- Design the former that carries a solenoid's winding and insulates it from the steel yoke. The solenoid releases a guard lock; 30,000 are needed a year.
- Winding: 1,000 turns of 0.4 mm enamelled wire, 26 mm across at most, filling no more than 0.7 of its room. It takes 26 W for 0.2 s, then 2.7 W continuously, both reckoned cold; hot, its resistance is some 30% higher. A coil fault must not leave the former burning.
- Datum: the yoke base's top face, on the solenoid's axis; x to the right, y to the rear, z up.
- Yoke: side walls at x = ±14.5, reaching y = ±12, with 1 mm radii inside the bends at the base. Its top plate lies at z = 38.5.
- Through the middle: a fixed tube, 13 mm across.
- Housing floor at y = 14.5, circuit board at y = -14. Between them this part must hold the solenoid, with about 0.2 mm of play each way.
- The winding's inner end must get out to a lead at x = 11, y = -8.5, near the base, without crossing the layers.
- Surroundings: sealed, -20 to 60 °C outside.

The winding sets the barrel. At 15.2 mm across and 35.3 mm long, under a 26 mm coil, it leaves 5.4 x 35.3 = 191 mm² of room. The copper needs 1,000 x 0.126 = 126 mm², a fill of 0.66.

I injection mould it in flame-retardant PBT with 30% glass, which insulates and stays stiff beside a warm coil. Two slides form the winding room, and a pin from each end forms the bore. The bore tapers from 13.6 mm at the ends to 13.2 mm in the middle, so the barrel's wall is 0.8 to 1 mm. Drafted from one end only, it would thin to 0.6 mm.

The flanges' inner faces and the groove's floor and sides lie along x, the way the slides draw. Without draft they would drag on the slides as the plastic shrinks, so they have 0.5°; this thins the flanges from 1.5 mm in the middle to 1.4 mm at their left and right edges, and widens the groove from 1 mm to 1.2 mm at its outer end.

The flanges are up to 1.5 mm thick and 27 mm wide, which clears the yoke's bend radii. From front to back they measure 28.1 mm and stand out past the yoke, so housing floor and board hold the solenoid through them with 0.2 mm of play each way.

A groove in the lower flange, 1 to 1.2 mm wide and 0.6 mm deep, leads the inner wire out beneath the layers. The overall height of 38.3 mm leaves 0.2 mm under the top plate.

CAD program (OpenSCAD, mm):

```openscad
// Bobbin. Its flanges lie between the body's floor and the board, which keeps the solenoid in

$fn = 96;

DRAFT = 0.6;
SLIDE_DRAFT = 0.5;  // along x, the way the two slides draw
WALL = 3;
BACK = 17.5;
FLOOR = BACK - WALL;
YOKE_T = 2;
YOKE_W = 33;
YOKE_H = 40.5;
BOBBIN_D = 15.2;
FLANGE_T = 1.5;
GUIDE_D = 13;
FLOAT = 0.2;  // the solenoid's side play, by which it lines itself up on the armature
BOBBIN_H = YOKE_H - YOKE_T - FLOAT;
BOARD_Y = -14;
eps = 0.01;

// Rounded rectangle from x0 to x1 and y0 to y1
module pane(x0, x1, y0, y1, r = 0.5) {
    offset(r) offset(delta = -r)
        translate([x0, y0]) square([x1 - x0, y1 - y0]);
}

// Lies on its outer face; the inner one falls from the middle to the left and right edges
module flange() {
    fall = YOKE_W / 2 * tan(SLIDE_DRAFT);
    intersection() {
        linear_extrude(2 * FLANGE_T)
            pane(YOKE_T + 1 - YOKE_W / 2, YOKE_W / 2 - YOKE_T - 1, BOARD_Y + FLOAT, FLOOR - FLOAT, r = 1);
        rotate([90, 0, 0])
            linear_extrude(4 * BACK, center = true)
                polygon([
                    [-YOKE_W / 2, -1], [YOKE_W / 2, -1], [YOKE_W / 2, FLANGE_T - fall],
                    [0, FLANGE_T], [-YOKE_W / 2, FLANGE_T - fall]
                ]);
    }
}

// Takes the start of the winding out along the bobbin's lower flange; its floor and sides open outward for the slide
module lead_groove() {
    hull() for (x = [0, YOKE_W / 2]) {
        grow = x * tan(SLIDE_DRAFT);
        translate([x, -BOBBIN_D / 2 - 1 - grow, FLANGE_T - 0.6 - grow])
            cube([eps, 1 + 2 * grow, 0.6 + grow + eps]);
    }
}

// The guide's bore, narrowing from both ends to the middle
module bore() {
    r_mid = (GUIDE_D + 0.2) / 2;
    r_end = r_mid + BOBBIN_H / 2 * tan(DRAFT);
    rotate_extrude()
        polygon([
            [0, -eps], [r_end, -eps], [r_end, 0],
            [r_mid, BOBBIN_H / 2],
            [r_end, BOBBIN_H], [r_end, BOBBIN_H + eps], [0, BOBBIN_H + eps]
        ]);
}

difference() {
    union() {
        difference() {
            flange();
            lead_groove();
        }
        translate([0, 0, BOBBIN_H]) mirror([0, 0, 1]) flange();
        cylinder(d = BOBBIN_D, h = BOBBIN_H);
    }
    bore();
}
```
